The wheels of an indoor robot have an open hub, 56 mm across, with screw heads inside. Close it against dirt and shoelaces with a cover that comes off for service.

Take the wheel's mid-plane as datum. The hub's outer face is 17 mm out and 104 mm across. It has two M3 threads, 8 mm deep, opposite each other on an 84 mm circle. The rollers round the hub stand out to 23 mm. At the level of the hub's face they come in to a radius of about 61 mm, and they turn on their own pins. Nothing on the cover may stand out beyond them, since the robot works close to racks.

The wheel turns at up to 150 rev/min. There are four to a robot, so 400 a year.

A flat disc does the job. At 104 mm it matches the hub and stays about 9 mm clear of the rollers.

It is 4 mm thick, so its face lies 21 mm from the wheel's middle, 2 mm behind the rollers' outer edge. A rack then touches a roller first. The thickness also takes the M3 countersinks, 1.7 mm deep, with more than 2 mm of plastic left beneath. The heads sit flush, and a 2 mm chamfer takes off the rim's edge.

It is printed from PA12 powder and painted. The load is next to nothing, and a mould for 400 plain discs a year would not pay. Laser-cut sheet would serve too, but chamfer and countersinks would each be an extra step.

The model, in CadQuery:

```python
"""Wheel cover. It lies on z = 0, the hub's outer face, 17 mm out from the wheel's mid-plane; z points outward."""

import cadquery as cq

CLEAR = {3: 3.4, 4: 4.5, 5: 5.5, 6: 6.6, 8: 9}

WHEEL_HUB = 104
WHEEL_COVER_PCD = 84

cover = (
    cq.Workplane("XY")
    .circle(WHEEL_HUB / 2)
    .extrude(4)
    .faces(">Z")
    .edges()
    .chamfer(2)
    .faces(">Z")
    .workplane(origin=(0, 0, 4))
    .polarArray(WHEEL_COVER_PCD / 2, 90, 360, 2)
    .cskHole(CLEAR[3], 2 * 1.12 * 3, 90)
)

result = cover
```
